- Finishes the place where a robot's round column comes out of its plastic shoulder, hiding a fixing collar and screw.
- Datum: the column's axis and the shoulder's flat top.
- Column: 60 mm outside. The trim goes on from above, before anything is fitted to the column's top.
- Collar on the shoulder: 65.4 mm across, 9.5 mm high. At the front a screw head reaches 36.4 mm from the axis, 5 mm up.
- The flat top ends 39.6 mm from the axis at the sides and rear, with rounded corners. From 36 mm ahead of the axis it narrows, and it ends 58 mm ahead, about 54 mm wide.
- Two 3 mm holes through the 2.5 mm top, 37 mm ahead and 14 mm to each side.
- The screw must stay reachable for service without tools for the trim.
- No load except dusting and knocks. Visible from all sides.
- 3,000 a year.

Nothing loads this part, so it only has to cover, stay in place and look clean. It is a thin ABS moulding, painted.

It is a hollow cap 12 mm high with a 2 mm top and 1.85 mm sides. The inside is 10 mm high and clears the collar by 0.5 mm. The outline stops 39.5 mm from the axis at the sides and rear, flush with the shoulder's edge, and runs 52 mm forward to clear the screw head. The sides lean in by 22°, which gives ample draft.

The column passes through a 60.4 mm hole, so 0.2 mm of gap shows all round. Two 2.8 mm pegs drop into the shoulder's holes and stop the trim from turning. It has no snaps or screws: its weight holds it, and for service it slides up the column.

Solid round pegs would spoil the top: each would be 4.3 mm thick where it meets the 2 mm skin, so a sink mark would show through the paint. About 1.2 mm, 60% of the skin, is the most that should stand there, and a cross of such webs would still gather 1.7 mm where they meet. So each peg is a single blade over its whole length, 1.2 mm thick at the root and thinning to 0.9 mm at the tip. It is 4 mm wide inside the cap, and 2.8 mm where it enters the shoulder's hole. Its width lies from side to side, the way the peg is pushed when the trim is turned. A round tip below the blade would be an undercut and hold the part on the mould's core.

CAD program (CadQuery, mm):

```python
"""Column trim. The column's axis is the z axis, the shoulder's flat top lies at z = 252, and the front is toward +x."""

import math
import cadquery as cq

SKIN = 2.5
SHOULDER_TOP = 252
SHOULDER_HALF = 41
TRIM_H, TRIM_PEGS = 12, [(37, -14), (37, 14)]
COLUMN_D = 60
THIN = 2
PEG_T = 1.2  # at the root: 60% of the top's thickness, so that no sink mark shows


def level(z):
    return cq.Workplane("XY", origin=(0, 0, z))


def narrowing(length, draft):
    """How far a drafted face moves inward over the length."""
    return length * math.tan(math.radians(draft))


def trim_body(inset):
    half = SHOULDER_HALF - 1.5 - inset
    side, front, front_half = 25 - inset / 2, 52 - inset, 22 - inset / 2
    corners = [(-half, -half), (side, -half), (front, -front_half), (front, front_half), (side, half), (-half, half)]
    outline = (
        cq.Sketch()
        .face(cq.Wire.makePolygon([cq.Vector(x, y, 0) for x, y in corners], close=True))
        .vertices(">>X[1]").fillet(24 - inset).reset()
        .vertices("<X").fillet(27 - inset).reset()
        .vertices(">X").fillet(14 - inset).reset()
    )
    return level(SHOULDER_TOP).placeSketch(outline).extrude(TRIM_H - inset, taper=22)


# a blade with round edges, which thins all the way to its tip
peg_top = SHOULDER_TOP + TRIM_H - 1
peg_tip = SHOULDER_TOP - SKIN
tip_t = PEG_T - 2 * narrowing(peg_top - peg_tip, 0.7)
blade = (
    cq.Workplane("XZ")
    .polyline([(-tip_t / 2, peg_tip), (tip_t / 2, peg_tip), (PEG_T / 2, peg_top), (-PEG_T / 2, peg_top)])
    .close()
    .extrude(3, both=True)
)
peg = (
    cq.Workplane("XZ")
    .polyline([
        (0, peg_tip),
        (1.4 - narrowing(SKIN, 3), peg_tip),
        (1.4, SHOULDER_TOP),
        (2, SHOULDER_TOP),
        (2 + narrowing(TRIM_H - 1, 1), peg_top),
        (0, peg_top),
    ])
    .close()
    .revolve(360, (0, 0, 0), (0, 1, 0))
    .intersect(blade)
)

trim = (
    trim_body(0)
    .cut(trim_body(THIN))
    .cut(level(SHOULDER_TOP).circle((COLUMN_D + 0.4) / 2).extrude(TRIM_H))
)
for x, y in TRIM_PEGS:
    trim = trim.union(peg.translate((x, y, 0)))

result = trim
```
